Some laboratories add an interface card to their autosampler later. Until then, its opening in the rear wall has to be closed against fumes, splashes and fingers.

Datum: the opening's centre on the wall's outer face.

- Opening: 110 wide, 40 high, corners R4, in a flat sheet wall.
- Four M3 threads in the wall at (±63, ±24), flush outside.
- Below, a pump's plate begins 41 under the centre.
- A technician removes the part with a screwdriver and keeps it for refitting.
- It shows on the outside of a beige powder-coated housing.
- No load but a hand's push.
- One to a machine, 500 a year.

A flat plate on a foam gasket does the job: 3 mm 5052 sheet, laser-cut, tumbled to take off the edges, and powder coated like the housing.

It measures 140 x 62 mm, so it laps the wall by 15 mm at the ends and 11 mm above and below. That would keep splashes from running in without a gasket, but bare metal on metal doesn't seal against vapour. To keep fumes out, a gasket of soft closed-cell EPDM foam, 1 mm thick, is stuck to the plate's back after coating. It has the plate's outline and the same four holes, and is open over the wall's 110 x 40 mm. Squeezed by a quarter, the foam presses with about 0.03 N/mm², which makes 0.66 N/mm along its two 11 mm strips. Between screws 126 mm apart, that would bow a 1.5 mm plate by 1.8 mm and lift it off the foam, but it bows this 3 mm plate by only 0.2 mm. Tighten the screws until the foam beside them is half as thick; the middle then stays squeezed by about a quarter. The screws are M3 x 8: through plate and squeezed foam they reach 4.5 mm into the wall's threads, where M3 x 6 would reach only 2.5 mm. The model below is the plate alone, 0.5 mm off the wall, where the foam holds it. The lower edge stays 10 mm above the pump.

Four 3.4 mm holes match the threads, each 7 mm from the nearest edges. The corners are rounded to 5 mm because the plate is handled loose.

The part in CadQuery (millimetres):

```python
"""Option plate. Origin: its middle, on the rear wall. It blanks off the opening for the interface card."""

import cadquery as cq

SIDES = (-1, 1)
CLEAR = {2.5: 2.9, 3: 3.4, 4: 4.5, 5: 5.5}
OPTION_PLATE = (140, 62)
OPTION_T = 3  # a thinner plate would bow off its gasket between the screws
OPTION_GASKET = 0.5  # EPDM foam, 1 thick until the screws squeeze it; it is not drawn
OPTION_SCREWS = [(a * 63, b * 24) for a in SIDES for b in SIDES]

plate = (
    cq.Workplane("XY", origin=(0, 0, OPTION_GASKET))
    .rect(*OPTION_PLATE)
    .extrude(OPTION_T)
    .edges("|Z")
    .fillet(5)
    .faces(">Z")
    .workplane(origin=(0, 0, 0))
    .pushPoints(OPTION_SCREWS)
    .hole(CLEAR[3])
)

result = plate
```
